Two upright plates, 333 mm apart inside, carry six drives between them. This part closes the sides and bottom of that space against hot jets and caustic foam, and is welded to both plates. 25 a year.

Measured from the middle of the shoulder line, x across and y up:
- Drives need round room of 122 mm diameter at (±62, 0), (±178, 0) and (±202, 162).
- Gantry bolts stand outside at x = ±300; stay within x = ±285 for their heads.
- The plates end at y = -105. A flat top plate closes the space at y = 334.
- A cable tube with a 54 mm bore meets the left wall at 45°, rising outward, at y = 93 and 70 mm from mid-depth towards the front plate. Thirteen cables pass.
- Outside seams are ground flush and polished, and water must run off.

A single bent sheet leaves welds only along its edges and round the cable tube, so the shell is one 316 trough, laser cut and open at the top. At 4 mm there is metal to spare when the seams are ground flush.

The walls follow the drives. They stand upright at x = ±273 from y = 8 to 208, which leaves 6 mm between the inner face and the upper drives' 122 mm circles. Above and below they lean inward, to ±232 at the top and ±229 at the bottom. The bolts at ±300 keep 27 mm to the wall.

Six bends do it, all on the press brake. The four wide ones have a 50 mm outer radius and take a radius punch, for their arcs are under 20 mm long, too short to roll; the two at the bottom have 20 mm. No bend leaves a sharp corner to clean.

The cable way is a slot 76 mm high and 54 mm wide, because a 54 mm bore cut at 45° opens to about 76 mm.

CAD program (build123d, mm):

```python
"""Shell."""

import math
from build123d import *

HALF_DEPTH = 186
PLATE_STOCK = 20
PLATE_SKIM = 0.5
PLATE_T = PLATE_STOCK - PLATE_SKIM
PLATE_TOP = 334
SHELL_T = 4
SHELL_SIDE = [(229, -103, 20), (273, 8, 50), (273, 208, 50), (232, PLATE_TOP, 0)]  # x, height and outer radius of each corner
TUBE_Y, TUBE_HEIGHT, TUBE_SLOT = -70, 93, (76, 54)


def polar(radius, angle, about=(0, 0)):
    return (about[0] + radius * math.cos(math.radians(angle)), about[1] + radius * math.sin(math.radians(angle)))


def bearing_of(a, b):
    """Direction from a to b, in degrees."""
    return math.degrees(math.atan2(b[1] - a[1], b[0] - a[0]))


INNER_DEPTH = 2 * (HALF_DEPTH - PLATE_T)


def outline(circles):
    """The face inside a belt laid counter-clockwise round circles (x, y, radius); a negative radius is a hollow, none a sharp corner."""
    pairs = list(zip(circles, circles[1:] + circles[:1]))
    normals = [bearing_of(a, b) - math.degrees(math.acos(max(-1, min(1, round((a[2] - b[2]) / math.dist(a[:2], b[:2]), 10))))) for a, b in pairs]
    edges = []
    for (a, b), before, after in zip(pairs, normals[-1:] + normals, normals):
        if a[2]:
            sweep = (after - before) % 360 if a[2] > 0 else -((before - after) % 360)
            edges.append(Edge.make_three_point_arc(*(polar(a[2], before + sweep * k / 2, a) for k in range(3))))
        if math.dist(polar(a[2], after, a), polar(b[2], after, b)) > 1e-4:
            edges.append(Edge.make_line(polar(a[2], after, a), polar(b[2], after, b)))
    return Face(Wire(edges))


def rounded(corners):
    """The circles that round a polygon's corners (x, y, radius)."""
    circles = []
    for a, b, c in zip(corners[-1:] + corners, corners, corners[1:] + corners[:1]):
        turn = (bearing_of(b, c) - bearing_of(a, b) + 180) % 360 - 180
        radius = math.copysign(b[2], turn)
        circles.append((*polar(radius / math.cos(math.radians(turn / 2)), bearing_of(a, b) + turn / 2 + 90, b), radius))
    return circles


def shell_corners():
    """The outer corners of the shell, from the top left round the bottom to the top right."""
    return [(-x, y, r) for x, y, r in reversed(SHELL_SIDE)] + SHELL_SIDE


outer = shell_corners()
ways = [bearing_of(a, b) % 360 for a, b in zip(outer, outer[1:])]
inner = []
for corner, before, after in zip(outer, ways[:1] + ways, ways + ways[-1:]):
    turn = (after - before) % 360
    inner.append((*polar(SHELL_T / math.cos(math.radians(turn / 2)), before + turn / 2 + 90, corner), max(corner[2] - SHELL_T, 0)))
with BuildPart() as part:
    extrude(outline(rounded(outer + inner[::-1])), amount=INNER_DEPTH / 2, both=True)
    with BuildSketch(Plane((-SHELL_SIDE[1][0], TUBE_HEIGHT, -TUBE_Y), x_dir=(0, 1, 0), z_dir=(1, 0, 0))):
        SlotOverall(*TUBE_SLOT)  # cable way
    extrude(amount=SHELL_T, mode=Mode.SUBTRACT)

result = part.part
```
